Pupils push this wheel rim on to a gearmotor's shaft by hand and pull it off again; between times it must stay on. The shaft is 5.4 mm across with flats 3.7 mm apart, and stands 8 mm out from a shoulder; the flats are parallel for 4.5 mm, then taper 1.5 degrees. The tyre's middle plane lies 16.4 mm out from that shoulder. The tyre is soft rubber, with beads 47 mm in bore and 22 mm wide over both, and its side walls leave room for 53 mm across. Screw heads reach 2 mm past the shoulder, 20 to 26 mm from the axis. The wheel carries 2.3 N and 2 N sideways, and 0.24 N m if blocked. It is in full view on a cheap toy-like product. 40,000 a year.

A press fit all round would swing from loose to immovable within moulding tolerance. So the socket clears the shaft by 0.05 mm, its flats carry the torque, and only two pads 1.6 mm wide are 0.09 mm tight. They spring the hub oval; I expect about 40 N, to be tested.

ABS is springy enough for that and moulds with a good surface. The bed is 48.6 mm across, which stretches the beads by 1.6 mm, between flanges 1.5 mm thick and 53 across. Two slides form it.

The hub reaches 3.9 mm behind the barrel to meet the shoulder, so the barrel itself clears the screw heads by 1.9 mm. Five tapered spokes, hollow from behind with side walls of about 1.3 mm, keep sink marks off most of the face, and five ribs stiffen the hub. Sinks may still show at the spokes' tips, which are 3.6 mm thick where they run into the barrel, and on the cap, which stands over a hub wall of 3 mm: look there on the first mouldings. The sunk centre with its cap and small false nuts is for looks.

CAD program (build123d, mm):

```python
"""Rim. Its axis is z and its face looks toward +z; z = 0 is the tyre's middle plane, so the shaft's shoulder lies at z = -16.4."""

from math import cos, degrees, pi, radians, sin, tan
from build123d import *

DRAFT = 1  # degrees, on moulded walls
LEAD_IN = 0.3
BOX_W = 18.6
BOX_DRAFT = 0.6
BOX_SIDE = BOX_W / 2
SHAFT_D = 5.4
SHAFT_FLATS = 3.7
SHAFT_OUT = 9
SHAFT_FLAT_L = 8
SHAFT_GRIP, SHAFT_TIP_DRAFT = 4.5, 1.5  # the flats are parallel over the grip, and drafted beyond it
SHAFT_END = BOX_SIDE + SHAFT_OUT
SHAFT_SHOULDER = SHAFT_END - SHAFT_FLAT_L
RIM_D, RIM_W, FLANGE_T, FLANGE_TAPER, FLANGE_ROUND = 53, 25, 1.5, 0.2, 0.6
BARREL_FRONT_BORE, BARREL_BACK_BORE, BARREL_DRAFT = 44.6, 45.4, 0.3  # draft: what each bore widens toward its mouth, a side
BARREL_D = 48.6
LEDGE_BORE, LEDGE_Z, LEDGE_T = 41.4, 9.5, 1.5
SPOKES, SPOKE_TIP_W, SPOKE_TAPER, SPOKE_ROOT, SPOKE_SAG, SPOKE_WALL = 5, 5.2, 12.5, 4.5, 1.2, 1.3
WELL_BACK, SPOKE_BACK, SPOKE_HEEL, SPOKE_ROUND = 5, 8.8, 3, 0.5  # levels of the star's back; radius of its front edges
CHANNEL_FROM, CHANNEL_TO, CHANNEL_END_Z = 10.6, 20.4, 9.4
SPOKE_DIMPLE_AT, SPOKE_DIMPLE_R, SPOKE_DIMPLE_DEPTH = 15, 1.3, 0.9  # a spherical hollow
WELL_D, WELL_FLOOR_D, WELL_DEPTH, HUB_CAP_D, HUB_CAP_SINK, HUB_CAP_EDGE = 18.2, 16.6, 6, 10, 3.5, 0.3
LUG_AT, LUG_D, LUG_TOP_D, LUG_H = 6.7, 1.4, 1, 1.2
HUB_D, HUB_ROOT_D, HUB_CORE_D, HUB_RIB_T, HUB_RIB_R, HUB_RIB_L = 8.4, 9, 3.4, 1, 5.6, 14
SOCKET_PLAY, PAD_PRESS, PAD_W, PAD_RAMP = 0.05, 0.09, 1.6, 1  # play and press on the diameter
RIM_FACE = RIM_W / 2
RIM_PARTING = (SPOKE_BACK + CHANNEL_END_Z) / 2
BRACKET_Y = 43.5
TRACK = 159
GEARBOX_Y = BRACKET_Y + BOX_SIDE
WHEEL_OFFSET = TRACK / 2 - GEARBOX_Y
HUB_END = SHAFT_SHOULDER - WHEEL_OFFSET
LOW = (Align.CENTER, Align.CENTER, Align.MIN)


def level(z, way=1):
    """The plane at height z, facing up (1) or down (-1)."""
    return Plane((0, 0, z), x_dir=(1, 0, 0), z_dir=(0, 0, way))


def lean(height, angle=DRAFT):
    """How far a drafted wall leans over that height."""
    return height * tan(radians(angle))


def polar(radius, angle):
    return radius * cos(angle), radius * sin(angle)


def flatted(diameter, flats, z=0):
    """A circle with two flats, which face +y and -y."""
    with BuildSketch(level(z)) as outline:
        Circle(diameter / 2)
        Rectangle(diameter + 1, flats, mode=Mode.INTERSECT)
    return outline.sketch


def section(*points):
    """A closed outline of (radius, z) points, to be revolved about z."""
    with BuildSketch(Plane.XZ) as outline:
        with BuildLine():
            Polyline(*points, close=True)
        make_face()
    return outline.sketch


def shaft_end(play, length):
    """The flatted end of a TT shaft, standing on z = 0; a socket is larger by its play."""
    with BuildPart() as end:
        extrude(flatted(SHAFT_D + play, SHAFT_FLATS + play), SHAFT_GRIP)
        extrude(end.faces().sort_by(Axis.Z)[-1], length - SHAFT_GRIP, taper=SHAFT_TIP_DRAFT)
    return end.part


def spoke_window():
    """The opening between two spokes, of which the first lies on +x."""
    half, slope, reach = pi / SPOKES, tan(radians(SPOKE_TAPER)), RIM_D / 2
    width_at = lambda x: SPOKE_TIP_W / 2 + (BARREL_FRONT_BORE / 2 - x) * slope
    apex = width_at(0) / (tan(half) + slope)
    edge = Vector(reach, width_at(reach))
    with BuildSketch() as window:
        with BuildLine():
            Polyline((apex, width_at(apex)), edge, polar(RIM_D, half), Vector(edge.X, -edge.Y).rotate(Axis.Z, degrees(2 * half)), close=True)
        make_face()
        fillet(window.vertices().sort_by_distance((0, 0, 0))[0], SPOKE_ROOT)
    return window.sketch


flange, barrel, seat = RIM_D / 2, BARREL_D / 2, RIM_FACE - FLANGE_T
front, back, well = BARREL_FRONT_BORE / 2, BARREL_BACK_BORE / 2, WELL_D / 2
into_barrel, ledge_back = back + SPOKE_WALL / 2, LEDGE_Z - LEDGE_T
with BuildPart() as rim:
    # Domed star of spokes
    with BuildSketch(Plane.XZ):
        with BuildLine():
            Polyline((well, RIM_FACE), (0, RIM_FACE), (0, WELL_BACK), (WELL_FLOOR_D / 2 + SPOKE_WALL, WELL_BACK), (well + SPOKE_WALL, SPOKE_BACK),
                     (into_barrel, SPOKE_HEEL), (into_barrel, RIM_FACE - SPOKE_SAG))
            TangentArc((well, RIM_FACE), (into_barrel, RIM_FACE - SPOKE_SAG), tangent=(1, 0))
        make_face()
    revolve(axis=Axis.Z)
    with BuildPart(mode=Mode.INTERSECT):
        with BuildSketch(level(RIM_PARTING), level(RIM_PARTING, -1)):
            Circle(barrel)
            with PolarLocations(0, SPOKES):
                add(spoke_window(), mode=Mode.SUBTRACT)
        extrude(amount=RIM_PARTING, taper=DRAFT)
    dome = rim.faces().filter_by(lambda face: face.bounding_box().min.Z > LEDGE_Z).sort_by(SortBy.AREA)[-1]
    fillet([edge for edge in dome.outer_wire().edges() if Vector(edge.center().X, edge.center().Y).length < front], SPOKE_ROUND)
    root, tip_w = CHANNEL_FROM, SPOKE_TIP_W / 2 - SPOKE_WALL
    root_w = tip_w + (front - root) * tan(radians(SPOKE_TAPER))
    with BuildPart(mode=Mode.SUBTRACT):  # each spoke is hollow from behind
        with BuildSketch():
            with PolarLocations(0, SPOKES):
                Polygon((root, -root_w), (back, -tip_w), (back, tip_w), (root, root_w), align=None)
        extrude(amount=RIM_FACE, taper=DRAFT)
        revolve(section((0, 0), (barrel, 0), (barrel, CHANNEL_END_Z), (CHANNEL_TO, CHANNEL_END_Z), (well, seat), (0, seat)), Axis.Z, mode=Mode.INTERSECT)

    # Barrel, with its two flanges and the ledge behind the spokes' tips
    with BuildSketch(Plane.XZ) as ring:
        with BuildLine():
            Polyline((front + BARREL_DRAFT, RIM_FACE), (flange, RIM_FACE), (flange, seat + FLANGE_TAPER), (barrel, seat), (barrel, -seat), (flange, -seat - FLANGE_TAPER), (flange, -RIM_FACE),
                     (back + BARREL_DRAFT, -RIM_FACE), (back, ledge_back), (LEDGE_BORE / 2, ledge_back), (LEDGE_BORE / 2, LEDGE_Z), (front, LEDGE_Z), close=True)
        make_face()
        fillet(ring.vertices().group_by(Axis.Y)[0] + ring.vertices().group_by(Axis.Y)[-1], FLANGE_ROUND)
    revolve(axis=Axis.Z)

    # Sunk centre with its cap and imitation nuts, and a dimple in each spoke
    floor, cap = RIM_FACE - WELL_DEPTH, RIM_FACE - HUB_CAP_SINK
    revolve(section((0, RIM_FACE), (well, RIM_FACE), (WELL_FLOOR_D / 2, floor), (HUB_CAP_D / 2 + lean(cap - floor), floor),
                    (HUB_CAP_D / 2, cap - HUB_CAP_EDGE), (HUB_CAP_D / 2 - HUB_CAP_EDGE, cap), (0, cap)), Axis.Z, mode=Mode.SUBTRACT)
    with Locations(level(floor)), PolarLocations(LUG_AT, SPOKES):
        Cone(LUG_D / 2, LUG_TOP_D / 2, LUG_H, align=LOW)
    with Locations(level(RIM_FACE - SPOKE_DIMPLE_DEPTH)), PolarLocations(SPOKE_DIMPLE_AT, SPOKES):
        Sphere(SPOKE_DIMPLE_R, align=LOW, mode=Mode.SUBTRACT)

    # Ribbed hub, with the socket for a TT shaft
    with Locations((0, 0, HUB_END)):
        Cone(HUB_D / 2, HUB_ROOT_D / 2, WELL_BACK - HUB_END, align=LOW)
    with BuildPart(mode=Mode.PRIVATE) as rib:
        for z, reach, thick in ((WELL_BACK, HUB_RIB_R, HUB_RIB_T + 2 * lean(HUB_RIB_L, BOX_DRAFT)), (WELL_BACK - HUB_RIB_L, HUB_ROOT_D / 2, HUB_RIB_T)):
            with BuildSketch(level(z)):
                Rectangle(reach, thick, align=(Align.MIN, Align.CENTER))
        loft()
    with PolarLocations(0, SPOKES):
        add(rib.part)
    with Locations((0, 0, HUB_END)):
        add(shaft_end(SOCKET_PLAY, SHAFT_FLAT_L + 2 * LEAD_IN), mode=Mode.SUBTRACT)
    chamfer(rim.faces().sort_by(Axis.Z)[0].inner_wires()[0].edges(), LEAD_IN)
    with BuildPart():  # two grip pads, ramped at the mouth; they run out in the socket's taper
        pad, behind = (SHAFT_D - PAD_PRESS) / 2, SHAFT_D / 2 + LEAD_IN
        revolve(section((behind, HUB_END + LEAD_IN), (pad, HUB_END + PAD_RAMP), (pad, HUB_END + SHAFT_FLAT_L), (behind, HUB_END + SHAFT_FLAT_L)), Axis.Z)
        Box(HUB_D, PAD_W, RIM_D, mode=Mode.INTERSECT)
    with Locations((0, 0, HUB_END)):  # cored up to the cap
        cored = cap - SPOKE_WALL - HUB_END
        Cone(HUB_CORE_D / 2, HUB_CORE_D / 2 - lean(cored, BOX_DRAFT), cored, align=LOW, mode=Mode.SUBTRACT)

result = rim.part
```
